On a combat robot's saw arm, one belt comes from the motor and a second goes on to the blade. This part links them, spinning freely on the arm's pivot bolt.

- Bolt: fixed, hardened, 8 h6. Bearings: two needle cups, 12 outside, 8 and 10 long.
- It runs between two side plates 26 apart. Measured from the first plate, the blade's belt (HTD 5M, 9 wide, 24 teeth) is centred at 7.7 and the motor's belt (HTD 5M, 8 wide, 16 teeth) at 18.8.
- Each plate carries a 0.8 washer. A needle thrust bearing, 16 across and 2.3 thick, runs on each with 0.1 float.
- The motor's belt has only one flange at its other pulley, on the second plate's side.
- 12,600 rpm; 0.72 N m peak passes from one belt to the other.
- Build quantity is two a year, without moulds.

Torque only passes from one set of teeth to the other, so both stages are one solid ABS print and there is no joint to slip. It is 24 long, 1 mm clear of each plate.

The large stage is at the bottom of the print, on a flat 42 mm flange. The two flanges above are coned underneath and need no support. The motor's belt is held on one side only at its other pulley, so its track here has a flange on both sides, 8.8 apart for the 8 mm belt.

A printed bore is not true enough for 12,600 rpm, so the bearing seat and both thrust floors are bored on the lathe. The seat is 11.93, a 0.07 press, and 18.2 deep. It ends at a shoulder that both cups stack against. The thrust bearings sit in recesses 16.1 across and 2.2 deep, which leave the 0.1 of float at each end.

The part in build123d (millimetres):

```python
"""Pivot pulley. Both stages in one piece: 24 teeth for the arm belt, 16 for the motor belt.

z = 0 is the large flange's face, 1 mm from the first plate, and z runs toward the second.
"""

import math
from build123d import *

PLATE_GAP = 26
FLOAT = 0.1  # end float at each thrust bearing
THRUST_D, THRUST_T, THRUST_WASHER_T = 16, 2.3, 0.8  # needle thrust bearing AX 8 16 on its washer CP 8 16
THRUST_ROOM = THRUST_WASHER_T + FLOAT + THRUST_T
PULLEY_GAP = 1  # from each side plate
PULLEY_LENGTH = PLATE_GAP - 2 * PULLEY_GAP
THRUST_RECESS_D, THRUST_RECESS = THRUST_D + 0.1, THRUST_ROOM - PULLEY_GAP
SEAT_EDGE = 0.3
LAYER = 0.2
PITCH = 5
PITCH_LINE = 0.57
GROOVE_R = 1.65
TOOTH_SINK = 0.57
ARM_PULLEY_TEETH = 24
DRIVEN_TEETH = 16
ARM_BELT_W = 9
MOTOR_BELT_W = 8
FLANGE_R = 21
MIDDLE_FLANGE_R = 20.2
DRIVEN_FLANGE_R = 13.5
FLANGE_T, FLANGE_RIM, FLANGE_SLOPE = 1.8, 0.6, 0.75  # upper flanges are coned, so that they print unsupported
BELT_PLAY = 0.8
ARM_TRACK, MOTOR_TRACK = ARM_BELT_W + BELT_PLAY, MOTOR_BELT_W + BELT_PLAY
NEEDLE_D = 12
NEEDLE_LENGTHS = (8, 10)
NEEDLE_SINK = 0.2  # the cups lie clear of the thrust bearing
NEEDLE_SEAT_L = NEEDLE_SINK + sum(NEEDLE_LENGTHS)
PULLEY_SEAT_D = NEEDLE_D - 0.07
PULLEY_BORE = 9
UP = (Align.CENTER, Align.CENTER, Align.MIN)


def pitch_radius(teeth):
    return teeth * PITCH / (2 * math.pi)


def cone_height(flange_r, teeth):
    return LAYER * round((flange_r - pitch_radius(teeth) + PITCH_LINE) * FLANGE_SLOPE / LAYER)


DRIVEN_START = FLANGE_T + ARM_TRACK + cone_height(MIDDLE_FLANGE_R, ARM_PULLEY_TEETH) + FLANGE_RIM


def turned(*points):
    """A solid of revolution about z through (radius, z) points."""
    with BuildPart(mode=Mode.PRIVATE) as solid:
        with BuildSketch(Plane.XZ):
            Polygon(*points, align=None)
        revolve(axis=Axis.Z)
    return solid.part


def toothed_track(teeth, z0, width, flange_r, flange_top):
    """A 5M pulley's teeth, one groove on +x, with the coned flange above them."""
    tip_r = pitch_radius(teeth) - PITCH_LINE
    cone = cone_height(flange_r, teeth)
    with BuildPart(mode=Mode.PRIVATE) as track:
        with BuildSketch(Plane.XY.offset(z0)) as teeth_outline:
            Circle(tip_r)
            with PolarLocations(tip_r - TOOTH_SINK + GROOVE_R, teeth):
                SlotCenterToCenter(2 * GROOVE_R, 2 * GROOVE_R, mode=Mode.SUBTRACT)
            fillet([v for v in teeth_outline.vertices() if math.hypot(v.X, v.Y) > tip_r - 0.01], 0.3)
        extrude(amount=width)
        add(turned((0, z0 + width), (tip_r, z0 + width), (flange_r, z0 + width + cone), (flange_r, flange_top), (0, flange_top)))
    return track.part


def thrust_recess(face, floor):
    """It centres a thrust bearing, whose plate lies on its floor."""
    r, edge = THRUST_RECESS_D / 2, math.copysign(SEAT_EDGE, floor - face)
    return turned((0, face), (r + SEAT_EDGE, face), (r, face + edge), (r, floor), (0, floor))


def needle_seat(d, mouth, end):
    """One bore for both needle bearings, with a lead-in and a flat shoulder."""
    r, shoulder = d / 2, mouth + NEEDLE_SEAT_L
    return turned((0, mouth), (r + SEAT_EDGE, mouth), (r, mouth + SEAT_EDGE), (r, shoulder), (PULLEY_BORE / 2, shoulder), (PULLEY_BORE / 2, end), (0, end))


with BuildPart() as pulley:
    Cylinder(FLANGE_R, FLANGE_T, align=UP)
    add(toothed_track(ARM_PULLEY_TEETH, FLANGE_T, ARM_TRACK, MIDDLE_FLANGE_R, DRIVEN_START))
    add(toothed_track(DRIVEN_TEETH, DRIVEN_START, MOTOR_TRACK, DRIVEN_FLANGE_R, PULLEY_LENGTH))
    add(thrust_recess(0, THRUST_RECESS), mode=Mode.SUBTRACT)
    add(thrust_recess(PULLEY_LENGTH, PULLEY_LENGTH - THRUST_RECESS), mode=Mode.SUBTRACT)
    add(needle_seat(PULLEY_SEAT_D, THRUST_RECESS, PULLEY_LENGTH), mode=Mode.SUBTRACT)

result = pulley.part
```
